Fingers turn this nut at the back of an indexing fixture to screw the draw tube along a collet and set the grip, which must then stay set by a click. In mm behind the body's front face, it sits on a 32.96 mm tube seat from a 34.9 shoulder at 127.3 to the tube's end at 137.3, inside a yoke ring of 76 bore, and the fixture's rear face, on which it may stand, is at 138; an M5 x 12 set screw at 132.3 holds it on a flat 15.5 from the axis. A 5 mm ball, pushed by a spring 4.6 across and 6.5 long as fitted, runs over 36 holes of 3.2 on a 27 radius in a ring whose face is at 126. Make 1,000 a year, for hands wet with coolant.

The nut carries only finger torque and a light spring, so it is turned in plain C45 and blackened.

Its 64 mm diameter is set by the click. The ball's pocket lies on a 27 mm radius and is 5.1 mm wide, which leaves 2.4 mm of wall outside it behind the bevel. The pocket is 9 mm deep, enough for the spring and the part of the ball that stays inside, and 1 mm of steel closes it at the back.

The 10 mm length fills the tube's seat and ends level with it, 0.7 mm inside the fixture's rear face, so nothing touches when the fixture stands on that face.

The 33 mm bore slides on with 0.04 mm of play and stops on the tube's shoulder. A 0.3 mm lead-in helps it start. The set screw enters opposite the pocket, where the wall is whole, and ends 4.5 mm below the rim, away from the fingers. Its hole is countersunk and the outer edges are bevelled 1 mm for the same reason.

A smooth rim would give fingers wet with coolant too little to hold. So a straight knurl of 1 mm pitch runs around the 8 mm between the bevels and dies out on them, finished at 64 mm and rolled before the pocket and the screw's hole are cut; its grooves, 0.46 mm deep, still leave just under 2 mm of wall outside the pocket.

The part in build123d (millimetres):

```python
"""Adjusting nut."""

from build123d import *

EDGE_BREAK = 0.4  # on cut edges that a hand meets
TUBE_REAR = 137.3
NUT_D = 64
NUT_T = 10
NUT_BORE = 33
KNURLS = 201  # grooves around the rim, at 1 mm pitch
KNURL_SIDE = 0.65  # of the square that cuts each groove, 0.46 deep
NUT_SCREW_D = 5
NUT_FRONT, NUT_MIDDLE = TUBE_REAR - NUT_T, TUBE_REAR - NUT_T / 2
CLICK_R = 27
DETENT_D = 5
DETENT_DEEP = 9
BASE = (Align.CENTER, Align.CENTER, Align.MIN)


def outline(*corners):
    """A face through the corners (x, y), or (x, y, radius) where one is rounded."""
    with BuildSketch() as sketch:
        Polygon(*[c[:2] for c in corners], align=None)
        for x, y, radius in (c for c in corners if len(c) == 3):
            fillet(sketch.vertices().sort_by_distance((x, y, 0))[0], radius)
    return sketch.face()


def section(*corners):
    """The half section of a turned piece, from (diameter, station) corners."""
    return Plane.XZ * outline(*[(c[0] / 2, *c[1:]) for c in corners])


def ring_section(outer, inner, front, rear, bevel, lead_in=0):
    mouth = [(inner, front + lead_in)] * (lead_in > 0) + [(inner + 2 * lead_in, front)]
    return section(*mouth, (outer - 2 * bevel, front), (outer, front + bevel), (outer, rear - bevel), (outer - 2 * bevel, rear), (inner, rear))


def radial(station, angle, radius=0):
    """A place at that radius from the spindle's axis, with its z pointing outward."""
    return Pos(0, 0, station) * Rot(0, 0, angle) * Pos(radius, 0, 0) * Rot(0, 90, 0)


with BuildPart() as nut:
    revolve(ring_section(NUT_D, NUT_BORE, NUT_FRONT, TUBE_REAR, 1, 0.3), Axis.Z)
    chamfer(nut.faces().sort_by(Axis.Z)[-1].inner_wires()[0].edges(), EDGE_BREAK)
    # Straight knurl, for wet fingers; it dies out on the bevels
    with BuildSketch(Plane.XY.offset(NUT_FRONT)):
        with PolarLocations(NUT_D / 2, KNURLS, 180 / KNURLS):
            Rectangle(KNURL_SIDE, KNURL_SIDE, rotation=45)
    extrude(amount=NUT_T, mode=Mode.SUBTRACT)
    with Locations((CLICK_R, 0, NUT_FRONT)):
        Cylinder((DETENT_D + 0.1) / 2, DETENT_DEEP, align=BASE, mode=Mode.SUBTRACT)
    with Locations(radial(NUT_MIDDLE, 180, NUT_D / 2)):
        CounterSinkHole(NUT_SCREW_D / 2, NUT_SCREW_D / 2 + EDGE_BREAK, NUT_D / 2, 90)

result = nut.part
```
